Design the swinging coupler head for an HO car, without its loop. Measure outward from the post; heights are from the flange tips, with the rail at 1.

The post is 2 mm thick, in a gap from 5.65 to 7.4. The floor ends 4.3 mm round the post. Chassis frames end at 2.43, y ±4.2 to ±5.4, and can stop the swing; curves need 10 degrees each way. A spring pinches the shank beside a guide 3 mm wide.

The loop's 1.2 mm shaft lies at 6.0, height 6.7. Its arms, outside y ±3.3, rest at 24 degrees, undersides 0.71 mm below a line through the shaft. Its tail, 1 mm thick and 4.5 long to the centre of its round end, hangs at 45 degrees. It lifts 55 degrees.

Buffers end at 10.5. NEM 360 wants the head's top at 9.5. The other car's loop, 1 mm high, lies on it and may pull with 5 N. 40,000 a year.

It slides on a post, takes tugs and must hold a shaft, so I mould it in acetal, which is slippery and tough. The knuckle is moulded open; its lugs are staked shut once the loop is in.

The shank is 1.6 mm thick, for 0.15 mm of play in its gap, and 3 mm wide like the guide, so the spring lines them up. A crossbar reaching y ±4.3 meets the frame ends at 12 degrees.

The head's plate is at 11.6, 1.1 mm beyond the buffers, so on straight track it takes the push. Its top is at 9.5. Wings on both sides slope at 24 degrees and catch the loop's arms. The hook is 1.6 mm high with a sloping front, which the other loop rides up. A slot 1.6 mm wide lets the tail through.

The weakest places are the hook and the 1 mm of material under the shaft. With 5 N at the hook's tip, the hook sees about 41 MPa where it is 0.6 mm thick, and the material under the shaft about 38 MPa. Acetal yields at about 65 MPa, so both hold.

The part in CadQuery (millimetres):

```python
"""Coupler."""

from math import cos, radians, sin, tan
import cadquery as cq

PLAY = 0.1
TREAD_R = 5.75
FLANGE_H = 1.0
AXLE_D = 2
AXLE_Z = TREAD_R + FLANGE_H
KEEPER_TOP = AXLE_Z - AXLE_D / 2 - PLAY
POST_D = 2
COUPLER_EYE = 2.1
COUPLER_T = 1.6
NECK_Y = 1.5
HEAD_Y = 2
CROSSBAR, CROSSBAR_Y, PIVOT_X, PIVOT_Z, PIVOT_D, KNUCKLE_R, KNUCKLE_Y = (3.4, 4.4), 4.3, 6, 6.7, 1.2, 1.7, 3.1
PLATE_X, PLATE_FOOT, PLATE_TOP, HOOK_X, HOOK_Y, HOOK_H = 11.6, 7.2, FLANGE_H + 8.5, 10.6, 0.7, 1.6
LOOP_Y = 4.1
LOOP_H = 1.3
LOOP_RISE = 24
LOOP_LIFT = 55
TAIL_L, TAIL_T, TAIL_DROOP = 4.5, 1, 45  # the tail ends 2 mm above the rails, and a ramp 3 mm high frees the hook
COUPLER_Z = KEEPER_TOP + PLAY / 2
HOOK_TOP = PLATE_TOP + HOOK_H
TAIL_STOP = PIVOT_Z + TAIL_L * sin(radians(LOOP_LIFT - TAIL_DROOP)) + TAIL_T / 2


def slope(angle):
    return tan(radians(angle))


def arm_foot(reach):
    """The height of a resting loop's underside over its pivot, so far ahead of it."""
    return reach * slope(LOOP_RISE) - LOOP_H / 2 / cos(radians(LOOP_RISE))


def tail_slot():
    """The slot through which the loop's tail drops in, and the groove whose roof stops its lift."""
    width = TAIL_T + 6 * PLAY
    length = TAIL_T + TAIL_L * cos(radians(TAIL_DROOP)) + TAIL_T / 2 + PLAY
    slot = cq.Workplane("XY", origin=(PIVOT_X - TAIL_T, 0, 0)).box(length, width, HOOK_TOP, centered=(False, True, False))
    groove = cq.Workplane("XY", origin=(PIVOT_X, 0, 0)).box(PLATE_X - PIVOT_X, width, TAIL_STOP, centered=(False, True, False))
    return slot.union(groove)


coupler = (
    cq.Workplane("XY", origin=(0, 0, COUPLER_Z))
    .circle(COUPLER_EYE)
    .extrude(COUPLER_T)
    .polyline([
        (0, 0),
        (0, NECK_Y),
        (CROSSBAR[0], NECK_Y),
        (CROSSBAR[0], CROSSBAR_Y),
        (CROSSBAR[1], CROSSBAR_Y),
        (CROSSBAR[1], KNUCKLE_Y),
        (PIVOT_X, KNUCKLE_Y),
        (PIVOT_X, 0),
    ])
    .mirrorX()
    .extrude(COUPLER_T)
)
post_hole = cq.Workplane("XY", origin=(0, 0, COUPLER_Z)).circle(POST_D / 2 + PLAY).extrude(COUPLER_T)
knuckle = cq.Workplane("XZ").center(PIVOT_X, PIVOT_Z).circle(KNUCKLE_R).extrude(KNUCKLE_Y, both=True)

# the head rises from the knuckle to the buffing plate
head = (
    cq.Workplane("XZ")
    .polyline([(PIVOT_X + 0.7, PIVOT_Z - 1.5), (HOOK_X, PLATE_FOOT), (PLATE_X, PLATE_FOOT), (PLATE_X, PLATE_TOP), (HOOK_X - 1, PLATE_TOP), (PIVOT_X, PIVOT_Z)])
    .close()
    .extrude(HEAD_Y, both=True)
)

# wings on which the loop rests
wings = (
    cq.Workplane("XZ")
    .polyline([(HOOK_X, PLATE_FOOT), (PLATE_X, PLATE_FOOT), *[(x, PIVOT_Z + arm_foot(x - PIVOT_X)) for x in (PLATE_X, HOOK_X)]])
    .close()
    .extrude(LOOP_Y, both=True)
)

# hook with a sloping lead-in
hook = (
    cq.Workplane("XZ")
    .polyline([(HOOK_X, PLATE_TOP), (PLATE_X, PLATE_TOP), (HOOK_X + 0.3, HOOK_TOP), (HOOK_X, HOOK_TOP)])
    .close()
    .extrude(HOOK_Y, both=True)
)

# drawn as staked shut over the loop's shaft; the mould leaves the knuckle open on top
pivot_hole = cq.Workplane("XZ").center(PIVOT_X, PIVOT_Z).circle(PIVOT_D / 2 + PLAY).extrude(KNUCKLE_Y, both=True)

result = (
    coupler.cut(post_hole)
    .union(knuckle)
    .union(head)
    .union(wings)
    .union(hook)
    .cut(tail_slot())
    .cut(pivot_hole)
)
```
